- This part closes the front of a soldering machine's cabinet between the lower panels and the hinged hood, and gives the hood's seal a seat.
- Heights are from the ground, depths from the cabinet's front plane.
- Sides: two end posts with flat inner faces 1,840 mm apart.
- Below: panels whose faces lie at depth 0 and whose top edges are at 811. They need a 2 mm gap.
- Behind: a 40 mm square rail, at depth 2 to 42 and height 815 to 855.
- Above: the shut hood's inward lip. Its underside starts at depth 135, height 902, and falls 10.4° rearward for 22 mm. A rubber strip 12 x 4 mm goes under it, 6 to 18 mm behind the hood's face.
- The hood presses on the strip with 160 N at most, along its whole length.
- Operators touch it; flux and cleaning alcohol get spilled on it.
- 120 machines a year.

One sheet can do the whole job: lip, sloping top, step and seal seat. I laser-cut it from 2 mm DC01 and fold it three times, so there is no seam along the front where spilled flux could get in.

- **Lip:** 49 mm high, from 813 to 862. It leaves 2 mm over the panels and lies flat against the rail, to which it is welded.
- **Top:** it rises 19 mm over 128 mm, about 8°, so spills run to the front and away from the opening.
- **Step:** 18 mm high. It lifts the seal clear of whatever is spilled on the top.
- **Seat:** 25 mm deep and parallel to the hood's lip, 4 mm below it, so the strip is pressed evenly. 160 N over 1.83 m, 13 mm from the step, bends the seat by only 0.087 x 13 / 0.67 = 2 MPa. The top is bent most at the front fold, 136 mm from the line of the push: 0.087 x 136 / 0.67 = 18 MPa, where DC01 yields at 140 MPa or more.

The 1,840 mm length fills the space between the posts, and the ends are welded to them. Edges are broken 0.3 mm for hands, and the ledge is powder-coated with the frame.

The model, in OpenSCAD:

```openscad
// Ledge. The origin is the upper front edge of the lip, midway between the posts: depth 0, height 862.
// x runs along the ledge, y to the rear and z up.

$fn = 96;

END = 1000;  // half the length
SIDE = 600;  // half the depth
POST = 80;  // width of the end posts
BAY = END - POST;
BROW = [-392, 1300];
SHEET = 2;
WAIST = 813;  // lower edge of the ledge's lip
LEDGE = 862;  // upper edge of the ledge's lip
HOOD_FOOT = [-465, 902];
SEAL = 4;
HOOD_LIP = 22;

function unit(v) = v / norm(v);
function left(v) = [-v.y, v.x];
function reversed(list) = [for (i = [len(list) - 1 : -1 : 0]) list[i]];

// The path moved to its left by a gap.
function beside(path, gap) =
    let (
        last = len(path) - 1,
        normals = [for (i = [0 : last - 1]) left(unit(path[i + 1] - path[i]))]
    )
    [for (i = [0 : last])
        let (m = normals[max(i - 1, 0)], n = normals[min(i, last - 1)])
        path[i] + gap * (m + n) / (1 + m * n)];

// Points of the arc that rounds corner b between a and c.
function arc(a, b, c, r) =
    let (
        u = unit(a - b),
        v = unit(c - b),
        half = acos(u * v) / 2,
        centre = b + unit(u + v) * r / sin(half),
        start = b + u * r / tan(half) - centre,
        from = atan2(start.y, start.x),
        sweep = (180 - 2 * half) * sign(cross(b - a, c - b)),
        steps = ceil($fn * abs(sweep) / 360)
    )
    [for (i = [0 : steps])
        let (angle = from + sweep * i / steps)
        centre + r * [cos(angle), sin(angle)]];

// The path with its left turns and right turns rounded.
function rounded(path, r_left, r_right) =
    let (last = len(path) - 1)
    concat(
        [path[0]],
        [for (i = [1 : last - 1])
            let (a = path[i - 1], b = path[i], c = path[i + 1])
            each arc(a, b, c, cross(b - a, c - b) > 0 ? r_left : r_right)],
        [path[last]]
    );

// Section of a sheet that lies to the left of the path. The inner radius is t.
module folded(path, t) {
    polygon(concat(
        rounded(path, 2 * t, t),
        reversed(rounded(beside(path, t), t, 2 * t))
    ));
}

// A folded sheet along x, half of its length to each side of the origin.
module bent(path, t, length) {
    rotate([90, 0, 90])
        linear_extrude(height = length, center = true)
            folded(path, t);
}

// The hood's face rises from foot to brow and looks to the front.
HOOD_UP = unit(BROW - HOOD_FOOT);
HOOD_OUT = left(HOOD_UP);

function hood_point(up, out) = HOOD_FOOT + up * HOOD_UP + out * HOOD_OUT;

step = [
    hood_point(-SEAL, -HOOD_LIP),
    hood_point(-SEAL, 3),
    hood_point(-22, 3)
];

bent(
    concat(
        [for (p = step) p + [SIDE, -LEDGE]],
        [[0, 0], [0, WAIST - LEDGE]]
    ),
    SHEET,
    2 * BAY
);
```
